- Floor plate of a welded stand that carries a 175 kg welding robot; 400 a year.
- Datum: centre of the plate, x lengthwise.
- Floor: four M16 anchors at x ±212, y ±197, with 50 mm washers.
- Welded on top: two upright webs, 468 mm long in x, between y 120 and 130 on each side; two cross webs between x 150 and 160 on each side, spanning y ±120.
- Room on the floor: 550 × 500 mm.
- Load: tipping moment of 1.8 kN m in any direction, besides the weight.
- Stands in a weld shop. People handle it and kick it, so no sharp upper edge may remain.

Tipping toward a corner loads one anchor most, with 1.8 / 4 × √(1 / 0.212² + 1 / 0.197²) = 3.1 kN. It stands 67 mm outside the web, so a 100 mm strip of plate 15 mm thick sees 3,100 × 67 / 3,750 = 55 MPa, which S235 bears easily.

I make it 480 × 450 mm. That leaves 28 mm from each anchor's centre to the edge, so the 50 mm washers lie fully on the plate, and 6 mm beyond the ends of the long webs for the weld. Anchor holes are 18 mm. Corners are rounded to 8 mm.

A laser cuts the outline and the anchor holes in one go. The upper edge is then broken by 0.4 mm with a chamfer mill, which needs the whole rim free of clamps. Four 8 mm holes on a 160 mm square take the fixture's screws instead. They lie inside the webs, so nobody sees them once the robot is bolted on. Without the break, the laser's square edge would stay sharp all round, where people handle and kick the stand. The holes need none, as their upper edges lie under the washers or inside the webs.

The part in FreeCAD (millimetres):

```python
"""Pedestal foot."""

import FreeCAD as App
import Part
from FreeCAD import Vector

EDGE_BREAK = 0.4  # on the upper rim, which people handle and kick
CLEARANCE = {3: 3.4, 4: 4.5, 5: 5.5, 6: 6.6, 8: 9, 10: 11, 14: 15.5, 16: 18}
FOOT, FOOT_T, ANCHORS = (480, 450), 15, (424, 394)


def corners(length, width):
    return [Vector(i * length / 2, j * width / 2, 0) for i, j in ((-1, -1), (1, -1), (1, 1), (-1, 1))]


def panel(size, thickness, radius):
    plate = Part.makeBox(size[0], size[1], thickness, Vector(-size[0] / 2, -size[1] / 2, 0))
    upright = [e for e in plate.Edges if abs(e.CenterOfMass.z - thickness / 2) < 0.01]
    return plate.makeFillet(radius, upright)


def drilled(places, d, depth):
    return [Part.makeCylinder(d / 2, depth + 2, place - Vector(0, 0, 1)) for place in places]


ANCHOR_PLACES = corners(*ANCHORS)
FIXTURE_PITCH, FIXTURE_D = 160, 8

anchor_holes = drilled(ANCHOR_PLACES, CLEARANCE[16], FOOT_T)
fixture_holes = drilled(corners(FIXTURE_PITCH, FIXTURE_PITCH), FIXTURE_D, FOOT_T)

part = panel(FOOT, FOOT_T, 8)
rim = [e for e in part.Edges if e.CenterOfMass.z > FOOT_T - 0.01]
part = part.makeChamfer(EDGE_BREAK, rim)  # before the holes, so that it takes the rim only
part = part.cut(Part.makeCompound(anchor_holes + fixture_holes))

result = part
Part.show(result)
```
